The free end of a patient hoist's rope drum runs in a 20 × 42 × 12 mm ball bearing, and this bracket carries that bearing from a flat frame plate 61 mm ahead of the drum's axis; the drum's other end fixes it lengthwise, so this bearing must be free to slide. Measured from the axis, the end of an 8 mm shaft for the rope's guard rollers lies 47.9 mm ahead and 40.2 mm down on the drum's side, and a sensor cap, 62 mm across with three M4 screws on a 52 mm circle, closes the outer side with a flat face round a 36 mm bore. The rope pulls the bearing straight towards the frame plate with up to 4 kN in a fall, and 40 brackets are needed a year.

The rope pulls the bracket against the frame plate, so this is a strut in compression and a plain plate is enough. I make it 12 mm thick, as wide as the bearing. The pressure in the seat is 4,000 / (42 × 12) = 8 MPa, which suits 6061.

The seat is a straight 42 mm bore right through, without a shoulder, so that the bearing can slide when lengths differ. Towards the drum the way is open. Outwards the flat cap bars it: the bearing fills the 12 mm plate, and the cap's face, open only 36 mm, lies on its outer ring with no gap. So I ask the cap's designer for a recess in that face, 43 mm across and 1 mm deep, which gives the bearing 1 mm outwards; the cap must have it before the parts are made. It ends inside the cap's screw holes, which begin at 52 − 4.5 = 47.5 mm across. The upper rear corner has a 33 mm radius about the axis, which leaves 12 mm round the bearing and carries the whole flange of the sensor cap. The cap's threads go right through.

Below, the plate reaches 50 mm under the axis to take in the guard shaft, whose blind hole is 6.5 mm deep and so stops the shaft from wandering outwards. Two M6 threads in the front edge, 40 mm apart, hold the bracket. They are drilled in a jig after the profile is milled.

The model, in CadQuery:

```python
"""Drum bracket. x runs outward along the drum's axis, y ahead to the frame plate, z up; the axis lies at y = -507, z = -146, and the plate's drum side at x = 233."""

import math
import cadquery as cq

REAR_RIGHT = 245
REAR_Y = (-446, -430)
ROLLER_PIN_D = 8
WINCH = (-507, -146)  # y, z of its axis
GUARD_R, GUARD_ANGLE, GUARD_SHAFT_X = 62.5, -40, (-61, 239)  # two rollers lie 1.5 over the turns and keep them in their groove
GUARD = (WINCH[0] + GUARD_R * math.cos(math.radians(GUARD_ANGLE)), WINCH[1] + GUARD_R * math.sin(math.radians(GUARD_ANGLE)))
BRACKET_X = (233, REAR_RIGHT)
SENSOR_CAP_PCD = 52
PITCH = {3: 0.5, 4: 0.7, 5: 0.8, 6: 1, 8: 1.25, 10: 1.5, 16: 2}
CORE = {3: 2.5, 4: 3.3, 5: 4.2, 6: 5, 8: 6.8, 10: 8.5, 16: 14}
LEAD_IN = 0.5


def circle(diameter, count, start=0):
    return [(diameter / 2 * math.cos(a), diameter / 2 * math.sin(a)) for a in (math.radians(start + 360 * k / count) for k in range(count))]


def tapped(body, plane, points, size, depth):
    """Blind threads; the core hole runs two pitches further."""
    return body.copyWorkplane(plane).pushPoints(points).cboreHole(CORE[size], size, depth, depth + 2 * PITCH[size])


(y, z), radius, thick = WINCH, 33, BRACKET_X[1] - BRACKET_X[0]
bracket = (
    cq.Workplane("YZ", origin=(BRACKET_X[0], 0, 0))
    .polyline([(y - radius, z - 50), (REAR_Y[0], z - 50), (REAR_Y[0], z + radius), (y - radius, z + radius)])
    .close()
    .extrude(thick)
    .edges("<Y and <Z").fillet(45)
    .edges(">Y and <Z").fillet(4)
    .edges("<Y and >Z").fillet(radius)
)

bracket = (
    bracket.copyWorkplane(cq.Workplane("YZ", origin=(BRACKET_X[0], 0, 0)))
    .pushPoints([GUARD])
    .circle(ROLLER_PIN_D / 2)
    .cutBlind(GUARD_SHAFT_X[1] - BRACKET_X[0] + 0.5)
)

bracket = (
    bracket.copyWorkplane(cq.Workplane("YZ", origin=(BRACKET_X[1], 0, 0)))
    .pushPoints([WINCH])
    .cskHole(42, 42 + 2 * LEAD_IN, 90)  # the 6004 bearing floats
    .pushPoints([(y + dy, z + dz) for dy, dz in circle(SENSOR_CAP_PCD, 3, 60)])
    .hole(4)
)

# M6 x 30 screws with a grip of 16
rear = cq.Workplane("ZX", origin=(sum(BRACKET_X) / 2, REAR_Y[0], z))
bracket = tapped(bracket, rear, [(-16, 0), (24, 0)], 6, math.ceil(30 - 16 + 1.5 * PITCH[6]))

result = bracket
```
